Torque passes from a worm gearbox to a chain sprocket through this shaft, 90 N m at most, as a friction limiter in the sprocket's hub slips above that. From the gearbox's middle, its hollow bore of 25 mm runs from -71 to +53 mm, and the limiter's hub, also bored 25 mm, from +103 to +165 mm, with the chain pulling 1.7 kN sideways at +123 mm; both bores have grooves for 8 x 7 mm parallel keys. The limiter hangs free on the shaft's end, and 40 shafts are needed a year.

Both bores are 25, so bright C45 bar of that size fits as bought and needs no turning along its length. I saw it to 236, from the gearbox's far end to the hub's, then face it and chamfer both ends by 1.

The worst section is at the gearbox's mouth, 70 from the chain. Bending is 1.7 kN x 70 = 119 N m, or 78 MPa, and torsion adds 29 MPa of shear: about 93 MPa together, well inside C45's strength.

Two keyways, 8 wide and 4 deep, are milled in one line. The gearbox's is 80 long and centred on its middle, so it ends 13 inside the mouth and leaves the worst section whole. The limiter's is 32 long. Its 24 mm of straight flank carries 7.2 kN at 75 MPa in the shaft and 100 in the hub.

The part in build123d (millimetres):

```python
"""Feed shaft. It lies along Z, from the gearbox's far end at z = 0; the gearbox's middle is at z = 71."""

import math
from collections import namedtuple
from build123d import *

X = Vector(1, 0, 0)
Z = Vector(0, 0, 1)
Key = namedtuple("Key", "width height sunk")
KEYS = {**dict.fromkeys((25, 28, 30), Key(8, 7, 4)), 40: Key(12, 8, 5)}  # DIN 6885, by shaft
SPROCKET_KEY = 32
WORM_KEY = 80
SHAFT_CHAMFER = 1
LATHE_L = 1000
Links = namedtuple("Links", "pitch roller inner outer plate tooth hub key")  # a sprocket's hub ends, and its key and set screw lie, so far from the middle of its teeth
B08 = Links(12.7, 8.51, 7.75, 16, 11.8, 7.2, 28.5, 12.5)
Chain = namedtuple("Chain", "size first second count gap")  # teeth of both sprockets, links, angle of a tooth gap on the first
ROLLER_TEETH = 9
FEED_TEETH = 26
ROLLER_CHAIN = Chain(B08, ROLLER_TEETH, ROLLER_TEETH, 44, 90)
FEED_CHAIN = Chain(B08, ROLLER_TEETH, FEED_TEETH, 54, 0)


def pitch_radius(size, teeth):
    return size.pitch / 2 / math.sin(math.pi / teeth)


def lean(chain, distance):
    return math.asin((pitch_radius(chain.size, chain.first) - pitch_radius(chain.size, chain.second)) / distance)


def span(chain):
    """Distance of the two sprockets."""
    a = 0
    for _ in range(4):
        distance = (chain.count - chain.first * (0.5 + a / math.pi) - chain.second * (0.5 - a / math.pi)) * chain.size.pitch / 2 / math.cos(a)
        a = lean(chain, distance)
    return distance


Gearmotor = namedtuple("Gearmotor", "centres size half bore circle neck motor length ratio gland")
FEED_UNIT = Gearmotor(63, 72, 53, 25, 95, 95, 156, 237, 60, -1)  # NMRV063 on frame 80
UNIT_COLLAR = 18
ROLLER_X, ROLLER_Z, ROLLER_PITCH, BED_ROLLERS, BEDS = -1085, 800, span(ROLLER_CHAIN), 24, 2
ROLLER_FROM = -390
ROLLER_ROWS = (18, 38)
RAIL_Y = {-1: -490, 1: 440}
LAST_X = ROLLER_X + (BEDS * BED_ROLLERS - 1) * ROLLER_PITCH
FEED_PLATE = (160, 290, 8)
FEED_AT = Vector(LAST_X, RAIL_Y[-1] - FEED_PLATE[2] - FEED_UNIT.half, ROLLER_Z - span(FEED_CHAIN))
LIMITER_ENDS = (-20, 42)
FEED_ROW = ROLLER_FROM - ROLLER_ROWS[1]
FEED_STUB = (FEED_AT.Y - FEED_UNIT.half - UNIT_COLLAR, FEED_ROW + LIMITER_ENDS[1])
UP = (Align.CENTER, Align.CENTER, Align.MIN)


def at(point, way=Z, x=None):
    """A place: the piece's origin at point, its Z along way, its X along x."""
    return Plane(origin=Vector(point), x_dir=x, z_dir=way).location


def rod(d, points, way, length, mode=Mode.ADD):
    with Locations(*[at(point, way) for point in points]):
        Cylinder(d / 2, length, align=UP, mode=mode)


def barrel(d, z0, z1, mode=Mode.ADD):
    rod(d, [(0, 0, z0)], Z, z1 - z0, mode)


def slot(length, width, plane, depth):
    with BuildSketch(plane) as opening:
        SlotOverall(length, width)
    extrude(opening.sketch, amount=depth, dir=plane.z_dir, mode=Mode.SUBTRACT)


def keyways(d, start, keys):
    """On +X; keys are (place, length)."""
    for place, length in keys:
        slot(length, KEYS[d].width, Plane((d / 2 - KEYS[d].sunk, 0, place - start), x_dir=Z, z_dir=X), d)


FEED_KEYS = [(FEED_AT.Y, WORM_KEY), (FEED_ROW + sum(LIMITER_ENDS) / 2, SPROCKET_KEY)]
d = FEED_UNIT.bore
ends = FEED_STUB
keys = FEED_KEYS

with BuildPart() as bar:
    barrel(d, 0, ends[1] - ends[0])
    if ends[1] - ends[0] <= LATHE_L:  # longer ones are only deburred
        chamfer(bar.edges().filter_by(GeomType.CIRCLE), SHAFT_CHAMFER)
    keyways(d, ends[0], keys)

result = bar.part
```
